Where a drone's tail cone ends and the tailplane's step begins, 1,207 mm behind the firewall, a frame must hold the shells in shape and carry the front of the tail's seat. At this station the shells are 60 mm wide inside and reach from 57 to 105 mm below the thrust line; 3 mm further aft they are cut away above 77 mm. The seat has a tenon 20 mm wide and 6 mm thick, centred 79.6 mm below the thrust line. An 8 × 10 mm longeron runs through along the belly, and another ends against the frame's front at the top. Behind it, the tailplane pushes down with 50 N in flight, 25 N on each half, and the tail wheel up with 65 N in a hard landing. We build 120 a year.

The frame is a small plate that must fit closely on all sides, so I laser-cut it from 3 mm birch plywood. Its outline is the smallest inside shape of the shells over those 3 mm, less a 0.1 mm glue line.

A mortise of 20.2 × 6.2 mm takes the seat's tenon, and a notch 8.2 mm wide lets the belly longeron pass. The upper longeron only butts against the front face, so the top stays whole.

I leave the rest solid. Above the seat the frame is the wall that closes the cone, because the shells end at its rear face. The whole plate weighs about 5 g, so lightening holes would gain almost nothing.

CAD program (build123d, mm):

```python
"""Tail frame, drawn flat: x across, y up from the thrust line, z forward from the middle of the plate's thickness.

In the functions, y is the station behind the firewall and z the height above the thrust line.
"""

import functools
import math
from build123d import *

PLY, THICK_PLY = 3, 6
BOND = 0.1  # glue line
PLAY = 0.2  # of a tenon in its mortise, filled by glue
WALL = 1.2
CABIN = 105  # half width
STERN = 1355
LINES = [
    (0, 78, -68, 64, 38, 34),
    (100, CABIN, -98, 79, 36, 37),
    (200, CABIN, -115, 88, 28, 39),
    (300, CABIN, -117, 91, 19, 40),
    (440, CABIN, -117, 86, 25, 40),
    (610, CABIN, -115, 65, 38, 43),
    (900, 64, -111, 3, 38, 36),
    (1215, 30, -106, -59, 14, 15),
    (STERN, 21, -103, -66, 10, 12),
]
FAIR = 90  # the corners of the lines plan are faired over this length each way
FULLNESS, DRAFT = 0.75, 2.5
TAIL_FRAME = 1207
KEEL_WIDE, KEEL_DEEP = 8, 10  # spruce longerons, which both shells lap onto along their seams
TENON = 20
TAIL_Z = -72
TAIL_CORE = 8
TAIL_SKIN = 0.5
TAIL_THICK = TAIL_CORE + 2 * (BOND + TAIL_SKIN)
TAIL_SEAT_Z = TAIL_Z - TAIL_THICK / 2


def tan(degrees):
    return math.tan(math.radians(degrees))


def steps(a, b, count):
    return [a + (b - a) * k / count for k in range(count + 1)]


def solve(f, target, a=0.0, b=1.0):
    """Where the steadily rising or falling f reaches target."""
    rising = f(b) > f(a)
    for _ in range(36):
        middle = (a + b) / 2
        a, b = (middle, b) if (f(middle) < target) == rising else (a, middle)
    return a


def closed(*runs):
    """A face bounded by these curves and corner points, joined in turn by straight lines."""
    ends = [(run @ 0, run @ 1) if isinstance(run, Edge) else (Vector(run), Vector(run)) for run in runs]
    links = [Edge.make_line(a[1], b[0]) for a, b in zip(ends, ends[1:] + ends[:1]) if (a[1] - b[0]).length > 1e-6]
    return Face(Wire([*(run for run in runs if isinstance(run, Edge)), *links]))


def window(x0, x1, y0, y1, radius=0):
    """A rectangle by its edges."""
    with BuildSketch(mode=Mode.PRIVATE) as sketch:
        with Locations(((x0 + x1) / 2, (y0 + y1) / 2)):
            RectangleRounded(abs(x1 - x0), abs(y1 - y0), radius) if radius else Rectangle(abs(x1 - x0), abs(y1 - y0))
    return sketch.sketch


@functools.cache
def lines(y, inset=0.0):
    """Half width, keel, crown, and the bottom and top of the flat side at station y, `inset` inside the skin."""

    def plan(at):
        k = min(max(sum(row[0] < at for row in LINES) - 1, 0), len(LINES) - 2)
        a, b = LINES[k], LINES[k + 1]
        return [u + (v - u) * (at - a[0]) / (b[0] - a[0]) for u, v in zip(a[1:], b[1:])]

    spots = steps(-1, 1, 36)
    weights = [1 + math.cos(math.pi * s) for s in spots]
    w, keel, crown, shoulder, bilge = (sum(v * k for v, k in zip(column, weights)) / sum(weights) for column in zip(*(plan(y + FAIR * s) for s in spots)))
    return w - inset, keel + inset, crown - inset, keel + bilge, crown - shoulder


def quarter(section, top):
    """Control points (x, z) of the shoulder or bilge, from the centre seam to the flat side."""
    w, keel, crown, low, high = section
    seam, side, fall = (crown, high, -w * tan(DRAFT)) if top else (keel, low, w * tan(DRAFT))
    return [(0, seam), (FULLNESS * w, seam + FULLNESS * fall), (w, side + FULLNESS * (seam + fall - side)), (w, side)]


def bezier(controls, t, k):
    return sum(c[k] * f for c, f in zip(controls, ((1 - t) ** 3, 3 * t * (1 - t) ** 2, 3 * t * t * (1 - t), t**3)))


def skin_z(x, y, inset, top=True):
    controls = quarter(lines(y, inset), top)
    return bezier(controls, solve(lambda t: bezier(controls, t, 0), abs(x)), 1)


def frame_outline(y, thick):
    """What fits inside the shells from station y over this thickness."""
    a, b = lines(y, WALL + BOND), lines(y + thick, WALL + BOND)
    section = [pick(u, v) for pick, u, v in zip((min, max, min, max, min), a, b)]
    run = lambda top, side, order: Edge.make_bezier(*[Vector(side * x, z) for x, z in quarter(section, top)][::order])
    return closed(run(False, 1, 1), run(True, 1, -1), run(True, -1, 1), run(False, -1, -1))


def keel_z(y, top=False, deep=0.0):
    """A longeron's outer face, or so much deeper inside."""
    return skin_z(KEEL_WIDE / 2, y, WALL + BOND, top) + (-deep if top else deep)


def keel_notch(y, top=False):
    """Where a longeron crosses the frame at station y."""
    floor = (min if top else max)(keel_z(at, top, KEEL_DEEP + 0.05) for at in (y, y + PLY))
    return window(-KEEL_WIDE / 2 - BOND, KEEL_WIDE / 2 + BOND, floor, 130 if top else -130)


with BuildPart() as frame:
    with BuildSketch():
        add(frame_outline(TAIL_FRAME, PLY))
        add(keel_notch(TAIL_FRAME), mode=Mode.SUBTRACT)
        with Locations((0, TAIL_SEAT_Z - THICK_PLY / 2)):
            Rectangle(TENON + PLAY, THICK_PLY + PLAY, mode=Mode.SUBTRACT)
    extrude(amount=PLY / 2, both=True)

result = frame.part
```
